This is the smallest of six ring weights in a hardness tester. It must weigh 5 g, which a 5:1 lever turns into 25 gf at the diamond; it is first used in the 50 gf test, which has to be true to 1%.

The weight lies loose in a cup, on a 45° conical ledge that widens from 14.5 to 17.6 mm, and the cup's wall goes on up at 17.6 mm. When the cup sinks, a 10 mm button on a 3 mm rod takes the weight from below and carries it, and the next weight then lies on top of it. Parked, it must find its own centre and touch neither rod nor wall; hanging, it must be clear of the cup. Covers keep dust out, and nothing in the cup is oiled. We build 400 testers a year with one of these in each.

A parked weight that leaned on the rod would add to a force it should have no part in, so the ring has to centre itself. Its lower edge has a 1 mm chamfer at 45°, which sits on the cup's cone. With a diameter of 16 mm it then stands 0.8 mm from the wall, and its 5 mm bore is 1 mm clear of the rod all round. The underside stays flat inside the chamfer, for the button.

With diameter and bore chosen, the thickness sets the mass. Five grams of brass are 588 mm³; adding the 25 mm³ lost at the chamfers and dividing by the ring's 181.4 mm² gives 3.38 mm.

It is turned from bar and weighed. An error of 0.01 mm in thickness is 0.015 g, or 0.08 gf at the diamond, where the 50 gf test allows 0.5 gf. The upper edge is only broken by 0.2 mm.

The model, in build123d:

```python
"""Weight A."""

from math import pi
from build123d import *

Z = Vector(0, 0, 1)


def at(origin, z_dir=Z, x_dir=None):
    """The place of a piece whose own z points along z_dir."""
    return Location(Plane(origin=origin, x_dir=x_dir, z_dir=z_dir))


LEVER_RATIO = 5
FORCE_STEPS = (25, 50, 100, 100, 200, 500)  # gf at the tip; the bare lever gives 10 and the rod 15
WEIGHT_DS, WEIGHT_BORE, BRASS_DENSITY = (16, 20, 24, 28, 32, 36), 5, 0.0085
WEIGHT_CONE = 1
WEIGHT_EDGE = 0.2
WEIGHT_BEVELS = [sum(pi * (d - 2 * c / 3) * c * c / 2 for c in (WEIGHT_CONE, WEIGHT_EDGE)) for d in WEIGHT_DS]  # mm3
WEIGHT_TS = [round((f / LEVER_RATIO / BRASS_DENSITY + bevels) / (pi / 4 * (d * d - WEIGHT_BORE ** 2)), 2) for f, d, bevels in zip(FORCE_STEPS, WEIGHT_DS, WEIGHT_BEVELS)]


def pins(places, along, d, length, mode=Mode.ADD):
    with Locations(*[at(p, along) for p in places]):
        Cylinder(d / 2, length, align=(Align.CENTER, Align.CENTER, Align.MIN), mode=mode)


k = 0

with BuildPart() as weight:
    pins([(0, 0, 0)], Z, WEIGHT_DS[k], WEIGHT_TS[k])
    chamfer(weight.edges().group_by(Axis.Z)[0], WEIGHT_CONE)
    chamfer(weight.edges().group_by(Axis.Z)[-1], WEIGHT_EDGE)
    Hole(WEIGHT_BORE / 2)

result = weight.part
```
